- Clamps a thin oil-throwing disc to the end of a pump shaft that turns at 2,930 rpm.
- Datum: the disc's outer face, on the shaft's axis.
- The disc is 3 mm sheet, 176 mm across, on a shaft end of 35 mm.
- An M10 cap screw with a 16 mm spring lock washer goes through the middle into the shaft.
- A 4 mm spring pin, 12 mm off centre, stands 5 mm out of the disc. It must keep disc and washer from turning on the shaft, and nothing may stand proud of the washer but the screw.
- Room: the cover's end wall is 29 mm from the datum. Screw head and lock washer take 12.5 mm of that.
- Splash oil up to 90 °C.
- 400 a year.

A standard M10 washer would press on a small ring of the thin disc and leave the pin uncovered. This one is turned from C45 bar and drilled in a jig.

- **Outside:** 40 mm, so it backs the disc across the whole 35 mm shaft end.
- **Thickness:** 6 mm. The pin enters by 5 mm and stays 1 mm below the outer face.
- **Pin hole:** 4.5 mm, 12 mm off centre, with 5.7 mm of steel left to the rim and 4.5 mm to the bore. As the pin holds the washer too, drag on the disc can't turn it under the screw and work the screw loose.
- **Bore:** 10.5 mm, clear of the M10 screw.
- **Edges:** the outer edges are chamfered 0.5 mm.

CAD program (CadQuery, mm):

```python
"""Slinger washer."""

import cadquery as cq

LEAD_IN = 1
WASHER_D = 40
WASHER_T = 6
SLINGER_PIN_AT = 12
WASHER_BORE = 10.5
PIN_CLEAR = 4.5

result = (
    cq.Workplane("XY")
    .circle(WASHER_D / 2)
    .extrude(WASHER_T)
    .edges("%CIRCLE")
    .chamfer(LEAD_IN / 2)
    .faces(">Z")
    .workplane(origin=(0, 0, WASHER_T))
    .hole(WASHER_BORE)
    .faces(">Z")
    .workplane(origin=(0, 0, WASHER_T))
    .center(SLINGER_PIN_AT, 0)
    .hole(PIN_CLEAR)
)
```
